Between the two 304L port flanges of a vacuum elbow, this piece carries the gas through 90 degrees and holds up whatever hangs on the line: 50 N m at either end, with full vacuum or 1.5 bar absolute inside and bakes at 150 °C. With the first flange's seat centred on the datum and its axis pointing up, the second seat is centred 84 mm up and 84 mm across, its axis level; each flange offers a flat seat with a 60.5 mm bore, a socket 63.2 mm across and 3.5 mm deep with a 0.4 mm corner radius, then a 64.5 mm opening that ends 8 mm from the seat. It must pass at least 100 l/s of air in high vacuum, entrance loss included, weigh at most 0.5 kg and wipe clean, and 600 are needed a year.

One draw-bent length of 63.5 × 2 mm 304L tube makes the turn without a weld in the corner. Its 59.5 mm bore passes about 107 l/s, reckoned as a straight tube of the same 134 mm length, but the bend takes part of that. The usual rough allowance for a right angle, two thirds of a bore more length, brings it down to about 91 l/s, so the 100 l/s is not shown to be met. A Monte Carlo reckoning of this very bend must settle it before tube is ordered; if that too falls short, the elbow needs a larger port size, since the socket limits the tube's outside and the 50 N m its wall. It weighs 0.4 kg; a 3 mm wall would weigh 0.6 kg.

An 80 mm radius uses nearly all of the 84 mm leg and leaves 4 mm straight at each end. The outside of the bend still stretches 40% and thins to about 1.4 mm. Taking that wall all round, 50 N m gives about 97 MPa with flattening included, against a yield of about 130 MPa when baked. Wrinkling is the risk, so the first bends are inspected.

Bending leaves the ends out of round, so each is milled to 63 mm outside and 60.5 mm at the mouth. That gives 0.1 mm clearance a side and an even 1.25 mm wall to weld. The spigot is longer than the socket, so the end face seats first, and a 0.3 mm chamfer clears the corner radius. The outside is polished to wipe clean.

CAD program (CadQuery, mm):

```python
"""Tube. Quarter bend from the origin, up and over toward +x; its ends sit on the flanges' lips."""

import cadquery as cq

RECESS_DEPTH = 2.5
LIP = 1.5  # weld lip behind the recess: it stops the tube, and is thin enough to melt with it
BORE = 60.5  # of the lip and of the tube's mouth
TUBE_D = 63.5
WALL = 2  # stock; bending thins the outside of the bend to about 1.4
BEND_R = 80
LEG = 88  # port axis to the other sealing face, as on standard ISO63 elbows
SPIGOT_D = 63  # each straight end is cut round to this
BLEND = 10  # degrees, from the mouth into the tube's own bore
LEAD_IN = 0.3  # clears the socket's corner
SEAT_Z = RECESS_DEPTH + LIP
TUBE_BORE = TUBE_D - 2 * WALL
TUBE_LEG = LEG - SEAT_Z
SPIGOT_L = TUBE_LEG - BEND_R

ends = cq.Plane.XY(), cq.Plane(origin=(TUBE_LEG, 0, TUBE_LEG), normal=(-1, 0, 0))
path = (
    cq.Workplane("XZ")
    .lineTo(0, SPIGOT_L)
    .tangentArcPoint((BEND_R, TUBE_LEG), relative=False)
    .lineTo(TUBE_LEG, TUBE_LEG)
)
tube = cq.Workplane("XY").circle(TUBE_D / 2).circle(TUBE_BORE / 2).sweep(path)
# Spigots
for end in ends:
    tube = tube.cut(cq.Workplane(end).circle(TUBE_D / 2).circle(SPIGOT_D / 2).extrude(SPIGOT_L))
# Mouths, true to the spigots, so that each seam has an even wall
for end in ends:
    tube = tube.cut(cq.Workplane(end).circle(BORE / 2).extrude(SPIGOT_L, taper=BLEND))
# Lead-in for the sockets
tube = tube.faces("<Z or >X").edges(cq.selectors.RadiusNthSelector(-1)).chamfer(LEAD_IN)

result = tube
```
